A short upright is wanted, 60 a year, between the travelling pedestal of a slot die coater and the arm that holds its die. With the datum on the pedestal's top, 38 mm behind its middle, the arm's underside lies at z 145 and is 50 mm deep; both joints have M8 screws at x ±42, y ±13, reaching 15 mm and 16 mm into the upright, and two 6 mm dowels on the x axis, 100 mm apart below and 84 mm apart above. A lifted weight of up to 150 N hangs 268 mm to the left and about 80 mm in front, a hood spacer is screwed to the right side at z 82, two M4 earth screws sit in the same side at y -8, z 55 and y 14, z 25, cables are tied to the front, and the hood's walls stand 70 mm to the left, 83 mm to the right and 33 mm behind.

Stiffness decides here, not strength. The weight bends the upright sideways with 150 N x 268 mm = 40 N m, so its long side, 116 mm, lies along the arm. Forward, the same weight bends it with only 150 N x 80 mm = 12 N m. It is milled from a 6061 block, 116 x 50 x 145 mm. Both ends are finished in one holding, because a taper of 0.01 mm over 116 mm would shift the die's height by 0.01 x 268 / 116 = 0.023 mm.

A pocket 60 wide, 97 high and 36 deep is cut from behind. It takes out 0.56 of 2.27 kg, a quarter of the moving block. As it lies in the middle, it costs only a tenth of the stiffness sideways: 60³ x 36 against 116³ x 50. Forward it costs a third, as the second moment of area falls from 1.21 to 0.81 million mm⁴; but there 12 N m over 145 mm tilt the upright by only 0.00003 rad, which lowers the die by less than 0.003 mm. The 14 mm web that remains in front gives the cable ties a closed face.

The sides, 28 mm thick, and the ends, 24 mm thick, leave solid metal round the M8 threads, whose holes are up to 20 mm deep. The dowels are pressed into the column.

The model, in OpenSCAD:

```openscad
// Column.

$fn = 96;
eps = 0.01;

// Ways that a hole runs, as turns of the z axis
UP = [0, 0, 0];
DOWN = [180, 0, 0];
BACK = [-90, 0, 0];
LEFT = [0, -90, 0];

PITCH = [[3, 0.5], [4, 0.7], [8, 1.25]];
LUG_RING_T = 0.8;
LOCK_WASHER_T = 0.5;
EARTH_STACK = LUG_RING_T + LOCK_WASHER_T;
PRESS = 0.02;  // holes for bought pins are reamed so much under
LANE_X = 156;
PEDESTAL_TOP = 345;
SIDE_SCREW_Y = 43.5;
SIDE_SCREW_Z = 427;
COLUMN_W = 116;
ARM_FACE = 45;
ARM_T = 50;
ARM_UNDER = 490;
ARM_Y = ARM_FACE + ARM_T / 2;
COLUMN_RIGHT = LANE_X + COLUMN_W / 2;
COLUMN_BOLTS = [84, 26];
PEDESTAL_DOWELS = 100;  // the dowels' span in each joint
ARM_DOWELS = 84;
DOWEL_D = 6;
DOWEL_L = 20;
ARM_WEB = 14;
TIE_FOOT = 2;
TIE_HOLE = 10;

AT_COLUMN = [LANE_X, ARM_Y, PEDESTAL_TOP];
high = ARM_UNDER - PEDESTAL_TOP;

// The two ends of a size that is centred on middle.
function about(middle, size) = [middle - size / 2, middle + size / 2];

// Seats of the screws' heads in the machine
COLUMN_PATTERN = [for (x = about(LANE_X, COLUMN_BOLTS[0]), y = about(ARM_Y, COLUMN_BOLTS[1])) [x, y]];
COLUMN_SCREWS = [for (p = COLUMN_PATTERN) [p[0], p[1], PEDESTAL_TOP - 15]];
ARM_SCREWS = [for (p = COLUMN_PATTERN) [p[0], p[1], ARM_UNDER + 64]];
SPACER_SCREWS = [for (y = [11, 26]) [COLUMN_RIGHT + 14, SIDE_SCREW_Y + y, SIDE_SCREW_Z]];
COLUMN_EARTH_SCREWS = [for (p = [[62, 400], [84, 370]]) [COLUMN_RIGHT + EARTH_STACK, p[0], p[1]]];
COLUMN_TIE_SCREWS = [
    [203 - TIE_HOLE, ARM_FACE - TIE_FOOT, 385],  // lower cable tie mount, right of the pocket
    [203 - TIE_HOLE, ARM_FACE - TIE_FOOT, 450],  // upper cable tie mount, right of the pocket
    [135 + TIE_HOLE, ARM_FACE - TIE_FOOT, 425],  // pump cable
];

// Holes from points in the machine, in the coordinates of the column.
module bore(points, way, diameter, depth) {
    for (p = points)
        translate(p - AT_COLUMN)
            rotate(way)
                translate([0, 0, -eps])
                    cylinder(d = diameter, h = depth + eps);
}

// Threads that run so many pitches past the screws' tips.
module tapped_holes(seats, way, d, length, past = 3) {
    bore(seats, way, d, length + past * lookup(d, PITCH));
}

module dowel_holes(span, z, way) {
    bore([for (x = about(LANE_X, span)) [x, ARM_Y, z]], way, DOWEL_D - PRESS, DOWEL_L / 2 + 2);
}

module window(size, radius) {
    offset(r = radius) offset(delta = -radius) square(size);
}

module column() {
    difference() {
        translate([-COLUMN_W / 2, -ARM_T / 2, 0])
            cube([COLUMN_W, ARM_T, high]);

        // Pocket that leaves the web at the front
        translate([-30, ARM_T / 2 + eps, 24])
            rotate([90, 0, 0])
                linear_extrude(ARM_T - ARM_WEB + eps)
                    window([60, high - 48], 10);

        dowel_holes(PEDESTAL_DOWELS, PEDESTAL_TOP, UP);
        dowel_holes(ARM_DOWELS, ARM_UNDER, DOWN);

        tapped_holes(COLUMN_SCREWS, UP, 8, 30);
        tapped_holes(ARM_SCREWS, DOWN, 8, 80);
        tapped_holes(SPACER_SCREWS, LEFT, 4, 20);
        tapped_holes(COLUMN_TIE_SCREWS, BACK, 3, 6);
        tapped_holes(COLUMN_EARTH_SCREWS, LEFT, 4, 10);
    }
}

column();
```
